An actuator's output needs a solid end stop, which also serves as its homing reference. The output carries a hardened 5 mm pin that sticks out radially to radius 19 mm, with its centreline 3 mm above the chamber floor. It must swing 330°, with 2° to spare at each end, and then hit this part from either side.

Measure from the output axis and the chamber floor. The floor has a curved pocket 2.5 mm deep and 6 mm wide, on a mean radius of 17.5 mm, reaching 20° either side of the block's centreline, with round ends beyond. M2.5 screws come up through the pocket at those two 20° points. A 26 mm bearing must pass inside the block during assembly, and the chamber wall is at radius 20.8 mm.

An overrun at full speed strikes with an estimated 2.4 kN. It runs in grease; 1,500 a year.

The blow should go into the housing, not the screws. So the block has a curved foot 2.5 mm thick that fills the pocket with 0.1 mm of play in width, and the pocket's wall takes the push. The screws only hold it down, in threads through the foot.

One lug stands in the middle. Allowing 330° plus 4° leaves 26° between the pin's two end positions, so each side of the lug is set at 13°. The sides are also shifted by the pin's 2.5 mm radius, which makes the pin land along a line instead of on a corner.

The lug rises 4.5 mm above the floor, past the pin's centreline, and 0.5 mm fillets ease its root. The foot ends level with the floor, and the pin clears it by 0.5 mm.

It is milled from 16MnCr5. The lug is case-hardened against dents, while the foot stays soft for its threads.

CAD program (build123d, mm):

```python
"""Stop block. z = 0 is the underside of its foot; the chamber floor is at z = 2.5."""

import math
from build123d import *

FILLET = 0.5
TRAVEL, OVERTRAVEL = 330, 2
STOP_PIN_D = 5
STOP_R, STOP_W, STOP_ARC, STOP_PLAY = 17.5, 6, 20, 0.1  # the lower bearing passes inside it
STOP_T, STOP_H = 2.5, 7  # its foot is sunk flush in the chamber's floor
STOP_M = 2.5
LUG_ANGLE = 180 - TRAVEL / 2 - OVERTRAVEL
LUG_APEX = STOP_PIN_D / 2 / math.sin(math.radians(LUG_ANGLE))
STOP_HOLES = [(STOP_R * math.cos(math.radians(STOP_ARC)), j * STOP_R * math.sin(math.radians(STOP_ARC))) for j in (1, -1)]


def tan(degrees):
    return math.tan(math.radians(degrees))


def stop_outline(width):
    """The curved foot of the stop block, about +x."""
    with BuildSketch() as outline:
        SlotArc(CenterArc((0, 0), STOP_R, -STOP_ARC, 2 * STOP_ARC, mode=Mode.PRIVATE), width)
    return outline.sketch


outline, reach = stop_outline(STOP_W - STOP_PLAY), STOP_R + STOP_W
with BuildPart() as block:
    extrude(outline, STOP_H, dir=(0, 0, 1))
    with BuildPart(mode=Mode.SUBTRACT) as sweep_room:  # where the pin swings; the lug stays
        with BuildSketch(Plane.XY.offset(STOP_T)):
            for side in (1, -1):
                with BuildLine():
                    Polyline((LUG_APEX + 1, side * tan(LUG_ANGLE)), (reach, side * (reach - LUG_APEX) * tan(LUG_ANGLE)),
                             (reach, side * reach), (LUG_APEX + 1, side * reach), close=True)
                make_face()
        extrude(amount=STOP_H, dir=(0, 0, 1))
        fillet(sweep_room.edges().group_by(Axis.Z)[0].sort_by(lambda e: abs(e.center().Y))[:2], FILLET)
    with Locations(*STOP_HOLES):
        Hole(STOP_M / 2)

result = block.part
```
